When a drone's arm is folded, its lock sleeve is unscrewed and pushed along the arm's carbon tube. It must stay where the hand leaves it, and not rattle down the tube in the van. Please design the insert that does this.

The tube is 30 mm outside and smooth. The sleeve's tail has a round recess, 37.4 mm across and 4 mm deep, open at the end; behind it the bore narrows to 34.2 mm. The only load is the sleeve's own weight with road shocks. It is slid by hand some tens of times a week, with dust and dried spray on the tube, so it should also keep grit out of the thread. Yearly need: 18,000.

A light, steady grip on a dirty tube calls for something soft that tolerates grit, so this is a plain foam ring. It is cut from 4 mm sheet on a steel-rule die, which is cheap and needs no mould.

The outside is 37.4 mm and the thickness 4 mm, so the ring fills the recess and rests on its shoulder, where it is bonded. The free choice is the bore. At 28 mm it is 2 mm smaller than the tube, and the 4.7 mm wide ring is squeezed to 3.7 mm, about a fifth. That gives drag all round and wipes the tube as the sleeve moves. The holding force and wear are to be tested.

The part in build123d (millimetres):

```python
"""Sleeve wiper."""

import functools
from math import cos, hypot, radians, sin
from build123d import *

WIPER, WIPER_THICK = (37.4, 28), 4  # a foam ring in the sleeve's tail grips the tube, so the undone sleeve stays put
CUT = Mode.SUBTRACT
FOOTED = (Align.CENTER, Align.CENTER, Align.MIN)


def turned(point, angle):
    a = radians(angle)
    return (point[0] * cos(a) - point[1] * sin(a), point[0] * sin(a) + point[1] * cos(a))


def circle_of(diameter, count=4, start=45):
    return [turned((diameter / 2, 0), start + k * 360 / count) for k in range(count)]


def hexagon(flat, corner=()):
    return [(*p, *corner) for p in circle_of(2 * flat / cos(radians(30)), 6, 30)]


def oblong(u0, u1, v0, v1, corner=()):
    return [(u0, v0, *corner), (u1, v0, *corner), (u1, v1, *corner), (u0, v1, *corner)]


def outline(corners):
    """A sketch through corners (u, v) or (u, v, radius)."""
    sketch = Face(Wire.make_polygon([p[:2] for p in corners]))
    for radius in sorted({p[2] for p in corners if len(p) > 2}):
        sketch = sketch.fillet_2d(radius, [v for v in sketch.vertices() if any(p[2:] == (radius,) and hypot(v.X - p[0], v.Y - p[1]) < 1e-6 for p in corners)])
    return sketch if sketch.normal_at().Z > 0 else -sketch


def prism(sketch, start, end):
    return Solid.extrude(Pos(0, 0, start) * sketch, (0, 0, end - start))


def revolved(profile):
    """A profile of (radius, height) revolved about z."""
    return Solid.revolve(Plane.XZ * outline(profile), 360, Axis.Z)


def peg(diameter, start, end, end_diameter=None):
    return revolved([(0, start), (diameter / 2, start), ((end_diameter or diameter) / 2, end), (0, end)])


def tube(diameter, bore, start, end):
    return revolved(oblong(bore / 2, diameter / 2, start, end))


def ring(diameter, bore, height):
    with BuildPart() as built:
        Cylinder(diameter / 2, height, align=FOOTED)
        Hole(bore / 2)
    return built.part


def socket_screw(diameter, length, head, key):
    r, top = diameter / 2, head[-1][1]
    with BuildPart() as screw:
        add(revolved([(0, -length), (r - 0.35, -length), (r, 0.35 - length), (r, 0), *head, (0, top)]))
        add(prism(outline(hexagon(key / 2)), 0.45 * top, top), mode=CUT)
    return screw.part


def cap_screw(diameter, length):  # ISO 4762
    head, key = {3: (5.5, 2.5), 4: (7, 3), 5: (8.5, 4)}[diameter]
    return socket_screw(diameter, length, [(head / 2, 0), (head / 2, diameter - 0.3), (head / 2 - 0.3, diameter)], key)


def button_screw(diameter, length):  # ISO 7380
    r, high = 0.95 * diameter, 0.55 * diameter
    return socket_screw(diameter, length, [(r, 0), (r, 0.15 * high), (0.8 * r, 0.6 * high), (0.45 * r, high)], {3: 2, 4: 2.5, 5: 3}[diameter])


def lock_nut(diameter):  # ISO 10511
    flats, body, height = {3: (5.5, 2.4, 4), 4: (7, 3.2, 5), 5: (8, 4.7, 6.2)}[diameter]
    with BuildPart() as nut:
        with BuildSketch():
            RegularPolygon(flats / 2, 6, major_radius=False)
        extrude(amount=body)
        add(peg(flats - 0.4, body, height, 0.8 * flats))
        Hole(diameter / 2)
    return nut.part


def insert(diameter, length):
    with BuildPart() as built:
        add(tube(diameter + 1, diameter, -length, 0))
    return built.part


cap_screw, button_screw, lock_nut, insert, ring = map(functools.cache, (cap_screw, button_screw, lock_nut, insert, ring))

result = ring(*WIPER, WIPER_THICK)
```
